A sleeved cable bundle climbs the side of a robot's arm and must be held off the casting at two places, with the same part at each.
- Datum: a point on the arm's raised pad, x along the arm. Two M6 threads lie at (0, -8) and (0, 16).
- The pad is about 36 x 72 mm, from x -14 to 22. Beyond it the casting lies lower, by at least 3 mm where the bands pass.
- The sleeve is 46 mm thick and runs along x, centred at y -33.
- Two worm-drive bands, 12 x 0.8 mm, hold it at x -88 and x -45. They must pass behind the part.
- The bundle pulls with up to 50 N as the arm swings.
- Painted surroundings, dusty hall.
- 600 a year.

Everything lies in one plane, so this is a flat blank: S235, 4 mm thick, laser cut, tumbled and painted. It needs no bend because the pad already lifts it off the arm.

The plate is screwed down over the pad and reaches out past it to x -104. There the bands can close behind it, in the space above the lower casting. Each band has two slots of 13 x 4 mm, with their centres 50.8 mm apart, so the band comes up close beside the sleeve and doesn't flatten it.

The narrowest section runs through the two screw holes, which leave 36.8 mm of the 50 mm width. With 50 N at the outer band, 88 mm away, pulling off the arm, it sees 4.4 N m and about 45 MPa in bending, well under the steel's 235 MPa.

The sleeve's round side leaves room for the screw head at y -8. Corners are rounded to 4 mm, so that they don't cut the cloth.

The model, in CadQuery:

```python
"""Clamp plate."""

import cadquery as cq

CLEAR = {3: 3.4, 4: 4.5, 5: 5.5, 6: 6.6, 8: 9, 10: 11, 12: 13.5, 16: 17.5, 20: 22}

CLAMP_SCREWS = [(0, -8), (0, 16)]
CLAMP_PLATE = 4
SLEEVE_D = 46
SLEEVE_AT = -33
BAND = (12, 0.8)
CLAMP_PLATE_SIDE = [(-104, -68), (-28, -68), (-28, -22), (13, -22), (13, 28), (-44, 28), (-52, 10), (-104, 10)]
CLAMP_PLATE_CORNER = 4
BANDS_AT = (-88, -45)
BAND_R, BAND_SLOT = SLEEVE_D / 2 + 0.4, (BAND[0] + 1, 4)
BAND_SLOTS = [(x, SLEEVE_AT + way * (BAND_R + BAND_SLOT[1] / 2)) for x in BANDS_AT for way in (-1, 1)]

plate = (
    cq.Workplane("XY")
    .polyline(CLAMP_PLATE_SIDE)
    .close()
    .extrude(CLAMP_PLATE)
    .edges("|Z")
    .fillet(CLAMP_PLATE_CORNER)
    .faces(">Z")
    .workplane(origin=(0, 0, CLAMP_PLATE))
    .pushPoints(BAND_SLOTS)
    .rect(*BAND_SLOT)
    .cutThruAll()
    .faces(">Z")
    .workplane(origin=(0, 0, CLAMP_PLATE))
    .pushPoints(CLAMP_SCREWS)
    .hole(CLEAR[6])
)

result = plate
```
